When a robot's chip kick misses the ball, its solenoid plunger must be caught softly before it hits the iron pole inside the coil. This part catches it.

- The plunger has a flat 21 mm flange. At rest the flange is 20.5 mm from the fixed block that it moves towards.
- The first 6 mm of travel must stay free.
- The plunger meets the pole 4.5 mm later, and must never get there.
- The solenoid pulls with about 200 N all the way.
- A return spring, 13.6 mm in outside diameter, works on the same axis between flange and block.
- A 21 mm collar slides on a parallel axis 22 mm below, so stay within 11.5 mm of the axis.
- Indoor use, thousands of blows. Six a year.

Free travel fixes the length: 20.5 − 6 = 14.5 mm. The rest is a question of stiffness. A pull of 200 N over 6 mm plus some 3.33 mm of squeeze brings in 1.87 J, and the ring must absorb it within 4.5 mm.

Polyurethane of 90 Shore A suits that. Tube of 20 × 14.5 mm is no stock size, so the ring is bored and turned from rod, then cut to length. At 20 mm outside and 14.5 mm inside, its area is 149 mm². I estimate 337 N/mm, to be tested: ½ × 337 × 3.33² = 1.87 J, so it gives about 3.3 mm, at 1.1 kN, and leaves 1.2 mm before the pole. That squeezes it by 23% of its length.

The outside lies 0.5 mm within the flange's edge, so the whole end face carries the load. The bore leaves 0.45 mm a side round the spring. Squeezed, the ring swells outward and its bore widens too: if the ends slip, its radius grows to 10 × √(14.5 / 11.2) = 11.4 mm. A ring as wide as the flange, 21 mm, would be stiffer and give only 3 mm, but its radius would grow to 10.5 × √(14.5 / 11.5) = 11.8 mm: it could pass the 11.5 mm limit by 0.3 mm and rub on the collar. The 11.4 mm rests on my estimate of the stiffness, so the test must show at least 305 N/mm: a softer ring gives over 3.5 mm and passes the 11.5 mm limit.

CAD program (build123d, mm):

```python
"""Chip stop ring."""

from build123d import *

CHIP_STROKE = 6
COIL_Y = -11.5
BLOCK_T = 6
BLOCK_FRONT = COIL_Y - BLOCK_T
PLUNGER_Y = -52.5
EYE_HEAD_L = 14.5
CHIP_SPRING_L = BLOCK_FRONT - PLUNGER_Y - EYE_HEAD_L
CHIP_STOP_D, CHIP_STOP_BORE, CHIP_STOP_L = 20, 14.5, CHIP_SPRING_L - CHIP_STROKE  # 337 N/mm: a chip that misses squeezes it 3.3 mm, with 1.1 kN, and it swells clear of the collar below
ON_BASE = (Align.CENTER, Align.CENTER, Align.MIN)
outside = CHIP_STOP_D
bore = CHIP_STOP_BORE
length = CHIP_STOP_L

with BuildPart() as part:
    Cylinder(outside / 2, length, align=ON_BASE)
    Hole(bore / 2)

result = part.part
```
